Design the wetted housing of a shut-off valve for acids, bases and pure water, 5 to 120 °C, 0.5 MPa, proof 1.0 MPa. Heights run from the tube axis. The foot's face is at -17, with four keys 2.4 × 7.2 mm, 3 high, at (±15.45, ±4.5); the actuator's face is at +21, its 39.8 mm ring at +18.4. Four M4 screws on a 35.5 mm square pass outside the liquid and clamp these faces with 420 N each.

A PTFE diaphragm closes downward with a flat 17.5 mm plug at +12.5 and lifts 4 mm. Its rim, 40 mm across, rests at +16.5 and has a tongue 1.8 wide and 2.5 deep at its outer edge. Each end, 45 mm from the centre, takes an M32 × 2 nut and a sleeve with a 22.4 mm collar and a tail tapered 12° outside, 19.2 mm inside. Flow needs a passage of at least 14 mm. Yearly: 10,000.

Hot acids and purity lead to unfilled PFA, injection moulded with a slide in each end. Seat, ledge and rim groove are cut afterwards in one set-up, because they seal.

The inlet turns up into a 15 mm seat with a 1 mm land. Round it, a 33.8 mm ring chamber leads to the outlet, and its floor slopes down on that side. The rim groove is 1.7 mm wide, 0.1 mm less than the tongue, and seals on both flanks.

The screws lie outside the 43.6 mm barrel. Two 2.2 mm walls beside each one carry the clamp load straight down to the foot; without them the actuator's corners would overhang.

Pockets from below keep the walls even and take the keys. The thinnest duct wall is about 1.9 mm: at proof, 1.0 × 7.9 / 1.9 = 4.2 MPa of hoop stress. Each end has a ring groove whose outer wall tapers 12°, so the sleeve's tail wedges tight.

The model, in build123d:

```python
"""Body."""

from math import radians, tan
from build123d import *

DRAFT = 0.5
DEEP_DRAFT = 0.6
SIDE = 46
BODY_D = 43.6
PLATE_H = 10
BODY_H = 38
FLOW_Z = 27
BODY_WALL = 2.3
RIB = 1.6
PLAY = 0.2  # on the diameter, off the shaft
POST_WALL, POST_ROOT, POST_ANGLE, POST_REACH = 2.2, (17.8, 11.4), 58, (7.5, 1.6)  # reach: of the outer and the inner wall
ORIFICE, SEAT_LAND, SEAT_D, SEAT_H = 15, 1, 20, 12.5
CHAMBER_D, CHAMBER_FLOOR, WELL_FLOOR, OUTLET_END, INLET_TAPER = 33.8, 10, -3, 8.5, 1.75
POCKET_D = 38.4
POCKET_L = 33.5
GATE_D = 4.8  # the post under the seat, through which the mould is filled
DUCT_R = ORIFICE / 2 + BODY_WALL
PLUG_H = 6
RIM_D = 40
RIM_H = 2
GROOVE_W = 1.7
TONGUE_H = 2.5
TUBE_BORE = 15.9
END_THREAD = 32
END_X = 45
THREAD_X = 26
END_CHAMFER = 1.3
END_NECK = 27
SOCKET_D, SOCKET_X, MOUTH_D, MOUTH_L = 22.6, 22, 23.8, 4.5
TAIL_W, TAIL_L, TAIL_TAPER, TAIL_GRIP, MAKE_UP, LIP = 1.7, 2.8, 12, 0.08, 1, 1
CYLINDER_Z = PLATE_H + BODY_H
BODY_UP, BODY_DOWN = CYLINDER_Z - FLOW_Z, FLOW_Z - PLATE_H
LEDGE_H = SEAT_H + PLUG_H - RIM_H
GROOVE_FLOOR = LEDGE_H - TONGUE_H - PLAY


def lean(height, angle=DRAFT):
    return height * tan(radians(angle))


def up(z):
    return Plane.XY.offset(z)


def down(z):
    return Plane((0, 0, z), x_dir=(1, 0, 0), z_dir=(0, 0, -1))


def drafted(sketch, plane, height, angle, blend=0):
    """Each face of the sketch, raised from the plane with its walls leaning in and its far edges rounded by blend."""
    prisms = [Solid.extrude(plane * face, plane.z_dir * height) for face in sketch.faces()]
    prisms = [p.draft(p.faces().filter_by(plane, reverse=True), plane, angle) for p in prisms]
    return [p.fillet(blend, p.edges().group_by(plane.location.z_axis)[-1]) if blend else p for p in prisms]


def fitting_bore(inner_end=0, taper=INLET_TAPER):
    """The room in the body's +x end: bore, sealing lip, tapered ring groove, socket and flared mouth."""
    bore, socket, tail = TUBE_BORE / 2, SOCKET_D / 2, (SOCKET_D + TAIL_GRIP) / 2 - TAIL_W
    groove_x, flare_x = SOCKET_X - TAIL_L - PLAY, END_X - MOUTH_L
    taper_x = SOCKET_X + MAKE_UP + PLAY / lean(2, TAIL_TAPER)
    with BuildPart() as room:
        with BuildSketch():
            Polygon((inner_end, 0), (END_X, 0), (END_X, MOUTH_D / 2), (flare_x, socket + lean(flare_x - SOCKET_X)),
                    (taper_x, socket), (groove_x, socket - lean(taper_x - groove_x, TAIL_TAPER)), (groove_x, tail), (SOCKET_X, tail),
                    (SOCKET_X + LIP, tail - LIP), (SOCKET_X + LIP, bore), (inner_end, bore - lean(SOCKET_X + LIP - inner_end, taper)), align=None)
        revolve(axis=Axis.X)
    return room.part


def outlet_bore():
    """The room in the -x end, which stops at the wall under the seat."""
    with BuildPart() as room:
        add(fitting_bore(OUTLET_END, DRAFT), rotation=(0, 0, 180))
        Cylinder(SEAT_D / 2 - PLAY, BODY_H, mode=Mode.SUBTRACT)
    return room.part


def over_floor():
    """All that lies over the chamber's floor, which covers the inlet and slopes down into the outlet."""
    foot = 1 - SEAT_D / 2
    with BuildPart() as room:
        with BuildSketch(Plane.XZ):
            Polygon((-SIDE, WELL_FLOOR), (foot, WELL_FLOOR), (0, CHAMBER_FLOOR), (SIDE, CHAMBER_FLOOR), (SIDE, BODY_H), (-SIDE, BODY_H), align=None)
        extrude(amount=SIDE, both=True)
    return room.part


def valve_room():
    """The room open to the body's top: rim groove, ring chamber, seat bore and the well down to the outlet."""
    bore, seat, chamber, rim = ORIFICE / 2, SEAT_D / 2, CHAMBER_D / 2, RIM_D / 2
    elbow, shoulder = bore - lean(SEAT_H), SEAT_H - (seat - bore - SEAT_LAND)
    with BuildPart() as room:
        with BuildSketch(Plane.XZ):
            with BuildLine():
                Polyline((0, -elbow), (0, BODY_UP), (rim, BODY_UP), (rim, GROOVE_FLOOR), (rim - GROOVE_W, GROOVE_FLOOR),
                         (rim - GROOVE_W, LEDGE_H), (chamber, LEDGE_H), (chamber - lean(LEDGE_H - WELL_FLOOR), WELL_FLOOR),
                         (seat + lean(shoulder - WELL_FLOOR), WELL_FLOOR), (seat, shoulder), (bore + SEAT_LAND, SEAT_H), (bore, SEAT_H), (elbow, 0))
                CenterArc((0, 0), elbow, -90, 90)
            make_face()
        revolve(axis=Axis.Z)
        with BuildPart(mode=Mode.INTERSECT):
            add(over_floor())
            Cylinder(bore + SEAT_LAND / 2, BODY_H)
    return room.part


def body_pockets():
    """Pockets under the body, which leave an even wall round the passages and ribs under the seat."""
    with BuildSketch() as plan:
        Circle(POCKET_D / 2)
        Rectangle(SIDE, 2 * DUCT_R, mode=Mode.SUBTRACT)
        Rectangle(POCKET_L, 2 * (DUCT_R - RIB))
        Rectangle(SIDE, RIB, mode=Mode.SUBTRACT)
        Rectangle(RIB, 2 * DUCT_R, mode=Mode.SUBTRACT)
        Circle(GATE_D / 2, mode=Mode.SUBTRACT)
        fillet(plan.vertices(), 1)
    with BuildPart() as pockets:
        add(drafted(plan.sketch, up(-BODY_DOWN), BODY_DOWN + CHAMBER_FLOOR, DEEP_DRAFT))
        with BuildSketch(Plane.YZ):
            SlotCenterPoint((0, BODY_UP), (0, 0), 2 * DUCT_R)
        extrude(amount=SIDE, both=True, mode=Mode.SUBTRACT)
        add(Pos(BODY_WALL / 2, 0, -BODY_WALL) * over_floor(), mode=Mode.SUBTRACT)
    return pockets.part


def body_outline():
    """The barrel with a post's two walls beside each screw, which carry the clamp load straight down to the plate."""
    with BuildSketch() as outline:
        for root, angle, reach in zip((POST_ROOT, POST_ROOT[::-1]), (POST_ANGLE, 90 - POST_ANGLE), POST_REACH):
            with Locations(Pos(*root) * Rot(Z=angle) * Pos(reach / 2, 0)):
                SlotCenterToCenter(reach, POST_WALL)
        mirror(about=Plane.YZ)
        mirror(about=Plane.XZ)
        Circle(BODY_D / 2)
    return outline.sketch


crest, neck = END_THREAD / 2, END_NECK / 2
with BuildPart() as body:
    add(drafted(body_outline(), up(0), BODY_UP, DEEP_DRAFT))
    add(drafted(body_outline(), down(0), BODY_DOWN, DEEP_DRAFT))
    with BuildSketch():  # the two threaded ends
        Polygon((0, 0), (END_X, 0), (END_X, crest - END_CHAMFER), (END_X - END_CHAMFER, crest), (THREAD_X, crest),
                (THREAD_X - crest + neck, neck), (0, neck), align=None)
        mirror(about=Plane.YZ)
    revolve(axis=Axis.X)
    add(valve_room(), mode=Mode.SUBTRACT)
    add(fitting_bore(), mode=Mode.SUBTRACT)
    add(outlet_bore(), mode=Mode.SUBTRACT)
    add(body_pockets(), mode=Mode.SUBTRACT)

result = body.part
```
